- Keeps flying grass out of a belt drive under a mower deck.
- Datum: the crankshaft's axis and the deck's underside.
- Engine pulley 104 mm on that axis; alternator pulley 67 mm, 206 mm behind, sliding 12 mm either way. The alternator's shaft ends 49 mm down.
- Two engine bolt heads, M8, stand 51 mm behind the axis and 88 mm to each side.
- The blade's hub, 62 mm across, turns on the axis from 52 to 84 mm down.
- The blade's highest point sweeps 71 mm down.
- Four M6 nuts in the deck: 54 mm ahead and 229 mm behind, 117 mm to each side.
- With the blade off, the guard must come away while the hub stays on.
- Wet clippings; 400 a year.

The drive needs a closed floor and walls, so the guard is a shallow tray that bolts up against the deck. It only turns grass away, so 1.5 mm DC01 is enough, laser cut and folded from one blank.

It is 56 mm deep. That leaves 5.5 mm under the alternator's shaft end and 15 mm above the blade. The walls stand 208 mm apart outside, set by the engine bolt heads and not by the pulleys. Lengthwise the tray runs 338 mm and still clears the alternator pulley by 10 mm when it is slid right back.

The long sides end in 24 mm brims with 6.6 mm holes for the four bolts. The end walls are folded up separately, with a narrow gap at each corner.

A 66 mm hole leaves 2 mm round the hub, so the guard drops straight over it and the belt can be changed without pulling the hub.

The model, in FreeCAD:

```python
"""Belt guard. Keeps grass out of the alternator's belt; it comes off over the blade's hub.

x forward, y to the left, z up; the crankshaft's axis stands at x = 24, y = 0, and the deck's underside at z = 200.
"""

import math

import FreeCAD as App
import Part
from FreeCAD import Vector

SIDES = (-1, 1)  # right, left
THIN = 1.5
CLEAR = {3: 3.4, 4: 4.5, 6: 6.6, 8: 9, 10: 11, 12: 13.5, 16: 17, 20: 21}  # clearance holes
DECK_T = 3
DECK_TOP = 203
DECK_UNDER = DECK_TOP - DECK_T
ENGINE_X = 24
GUARD_X, GUARD_Y, GUARD_H, GUARD_BOLTS = (-236, 96), 104, 56, [(x, s * 117) for x in (-205, 78) for s in SIDES]
BLADE_FLANGE_D = 62


def outline(*corners):
    """A polygon; a corner (x, y, r) is rounded."""
    points = [Vector(c[0], c[1], 0) for c in corners]
    starts, ends, arcs = [], [], []
    for i, corner in enumerate(corners):
        point = points[i]
        if len(corner) == 2:
            starts.append(point)
            ends.append(point)
            arcs.append(None)
            continue
        radius = corner[2]
        back = (points[i - 1] - point).normalize()
        ahead = (points[(i + 1) % len(points)] - point).normalize()
        half = back.getAngle(ahead) / 2
        start = point + back * (radius / math.tan(half))
        end = point + ahead * (radius / math.tan(half))
        middle = point + (back + ahead).normalize() * (radius / math.sin(half) - radius)
        starts.append(start)
        ends.append(end)
        arcs.append(Part.Arc(start, middle, end).toShape())
    edges = []
    for i, arc in enumerate(arcs):
        edges.append(Part.LineSegment(ends[i - 1], starts[i]).toShape())
        if arc:
            edges.append(arc)
    return Part.Face(Part.Wire(edges))


def folded(points, thickness, radius=None):
    """The section of a folded sheet: points lie on one face, the metal is to their left, radius is the inside one."""
    radius = radius or thickness
    ways = [(Vector(*b, 0) - Vector(*a, 0)).normalize() for a, b in zip(points, points[1:])]
    near, far = [], []
    for point, a, b in zip(points, [ways[0], *ways], [*ways, ways[-1]]):
        across = Vector(*point, 0) + Vector(-a.y - b.y, a.x + b.x, 0) * (thickness / (1 + a.dot(b)))
        turn = a.cross(b).z
        radii = ((), ()) if abs(turn) < 1e-9 else ((radius + thickness,), (radius,))[::1 if turn > 0 else -1]
        near.append((*point, *radii[0]))
        far.append((across.x, across.y, *radii[1]))
    return outline(*near, *far[::-1])


def front(x):
    """The plane across the machine at x, with y and z as its axes."""
    return App.Placement(Vector(x, 0, 0), App.Rotation(Vector(1, 1, 1), 120))


def side(y):
    """The plane along the machine at y, with x and z as its axes; it faces -y."""
    return App.Placement(Vector(0, y, 0), App.Rotation(Vector(1, 0, 0), 90))


brim, floor = GUARD_Y + 24, DECK_UNDER - GUARD_H
section = folded([(-brim, DECK_UNDER - THIN), (-GUARD_Y, DECK_UNDER - THIN), (-GUARD_Y, floor), (GUARD_Y, floor),
                  (GUARD_Y, DECK_UNDER - THIN), (brim, DECK_UNDER - THIN)], THIN)
channel = section.transformed(front(GUARD_X[0]).toMatrix()).extrude(Vector(GUARD_X[1] - GUARD_X[0], 0, 0))

rear, nose = GUARD_X[0] - 2 * THIN, GUARD_X[1] + 2 * THIN
half_width = GUARD_Y - 2 * THIN - 1
section = folded([(rear, DECK_UNDER - 1), (rear, floor), (nose, floor), (nose, DECK_UNDER - 1)], THIN)
end_walls = section.transformed(side(-half_width).toMatrix()).extrude(Vector(0, 2 * half_width, 0))
guard = channel.fuse(end_walls).removeSplitter()

holes = [Part.makeCylinder(BLADE_FLANGE_D / 2 + 2, GUARD_H + 2, Vector(ENGINE_X, 0, floor - 1))]
holes += [Part.makeCylinder(CLEAR[6] / 2, GUARD_H + 2, Vector(x, y, floor - 1)) for x, y in GUARD_BOLTS]
guard = guard.cut(holes)

result = guard
Part.show(result)
```
